Inside a robot arm's joint, one piece must line up motor, rear bearing and reducer, and go into the cast housing with them as a unit. z 0 is the housing's seat, output toward +z, mm.

- Housing: 96 outside, bore 75, with a notch 12 wide toward −x that lets the leads pass as the unit goes in; eight M4 threads on an 82.5 circle from 22.5° on, a 3 mm dowel at 0°.
- Reducer: body 70, back to z −19; flange 90 x 6, its rear face at z 3, drilled to match the threads. Peak torque 90 N m.
- Stator: 60 x 16, middle at z −38, windings 25 long; leads leave toward −x.
- Bearing 25 x 37 x 7, z −59 to −52. Its outer ring must slide, with a wave washer, 32.6 x 36.6, in 1 mm behind it.
- Brake, 72 across, on the rear face at z −62: three M3 on a 65 circle from 0° on.
- The driven link turns at z 15.

60 a year.

Reducer, stator and bearing must share one axis, so I bore all their seats in one turned piece: 70.03, 60.05 and 37.02 mm, getting smaller toward the rear, so each part drops in from the front. 6061 turns easily and leads the motor's heat into the housing.

A 3 mm foot lies between reducer and housing, and the same eight M4 screws clamp all three. At 3.9 kN each and friction of 0.12 they hold about 155 N m, against a peak of 90. The dowel only clocks the sleeve, in a 3.1 mm hole.

The stator is bonded against a shoulder, in a wall 7.5 mm thick. The bearing has 0.02 mm of play, and a small lip behind it backs the wave washer. The three M3 threads for the brake run 12.6 mm deep from the rear face.

A rim round the reducer's flange rises to z 14, 1 mm short of the turning link. A 4.5 mm hole behind the stator lets its leads out.

The part in CadQuery (millimetres):

```python
"""Large sleeve."""

import cadquery as cq

SLIDING = 0.02  # sliding rings sit in G7 and on g6
D, SLEEVE, FOOT, RIM, FLANGE, PCD, N, M = 96, 75, 3, 14, 90, 82.5, 8, 4  # housing, motor sleeve and the reducer's flange
BODY, BODY_Z = 70, -19  # reducer
STATOR, STACK, MOTOR_Z, BEARING, WALL_Z, REAR_Z, WAVE = 60, 16, -38, (25, 37, 7), -52, -62, (32.6, 36.6, 0.4)  # motor, its 6805 bearing and wave washer
TIE_PCD, TIE_M = 65, 3
PIN = (3, 8)  # dowels
LEAD_D = 4.5
MOTOR_WAVE_ROOM = 1  # the reducer locates the rotor; the rear bearing's outer ring slides in its seat against a wave washer
PIN_PLAY = 0.1  # a dowel in a flange is pressed into one piece and has this room in the other; the screws carry the torque
PIN_HOLE = PIN[0] + PIN_PLAY
WAVE_Z = WALL_Z - BEARING[2] - MOTOR_WAVE_ROOM
LEAD_Z = WALL_Z + 3.5
PITCH = {2: 0.4, 2.5: 0.45, 3: 0.5, 4: 0.7, 5: 0.8, 6: 1, 8: 1.25}
CLEAR = {2: 2.4, 2.5: 2.9, 3: 3.4, 4: 4.5, 5: 5.5, 6: 6.6, 8: 9}


def corners_of(profile):
    """The (radius, z) corners of a half section, with its chamfers."""
    plain, out = [cq.Vector(p[0] / 2, p[1]) for p in profile], []
    for k, (p, here) in enumerate(zip(profile, plain)):
        ends = (plain[k - 1], plain[(k + 1) % len(plain)])
        out += [here + (end - here).normalized() * p[2] for end in ends] if len(p) > 2 else [here]
    return [(p.x, p.y) for p in out]


def tie_holes(d, depth):
    return cq.Workplane("XY", origin=(0, 0, REAR_Z)).polarArray(TIE_PCD / 2, 0, 360, 3).circle(d / 2).extrude(depth)


def tapped(m, depth):
    """A blind thread, drilled two pitches deeper."""
    return tie_holes(m, depth).union(tie_holes(m - PITCH[m], depth + 2 * PITCH[m]))


shoulder, seat, lip = MOTOR_Z - STACK / 2, BEARING[1] + SLIDING, WAVE[0] - 0.4
sleeve_profile = [
    (FLANGE + 0.2, RIM, 0.3), (FLANGE + 0.2, FOOT), (BODY + 0.03, FOOT, 0.3), (BODY + 0.03, BODY_Z - 1),
    (STATOR + 0.05, BODY_Z - 1, 0.5), (STATOR + 0.05, shoulder), (STATOR - 2.4, shoulder), (STATOR - 2.4, WALL_Z),
    (seat, WALL_Z, 0.5), (seat, WAVE_Z), (lip, WAVE_Z), (lip, REAR_Z),
    (SLEEVE - 0.04, REAR_Z, 0.8), (SLEEVE - 0.04, 0), (D, 0, 0.3), (D, RIM, 0.5),
]

flange_holes = cq.Workplane("XY").polarArray(PCD / 2, 180 / N, 360, N).circle(CLEAR[M] / 2).extrude(FOOT)
seat_pin = cq.Workplane("XY").center(PCD / 2, 0).circle(PIN_HOLE / 2).extrude(FOOT)
lead_way = (
    cq.Workplane("YZ", origin=(-SLEEVE / 2, 0, LEAD_Z))
    .circle(LEAD_D / 2)
    .extrude((SLEEVE - STATOR) / 2 + 2)
)

sleeve = (
    cq.Workplane("XZ")
    .polyline(corners_of(sleeve_profile))
    .close()
    .revolve(360, (0, 0, 0), (0, 1, 0))
    .cut(flange_holes)
    .cut(seat_pin)
    .cut(tapped(TIE_M, 4.2 * TIE_M))
    .cut(lead_way)  # for the motor's leads
)

result = sleeve
```
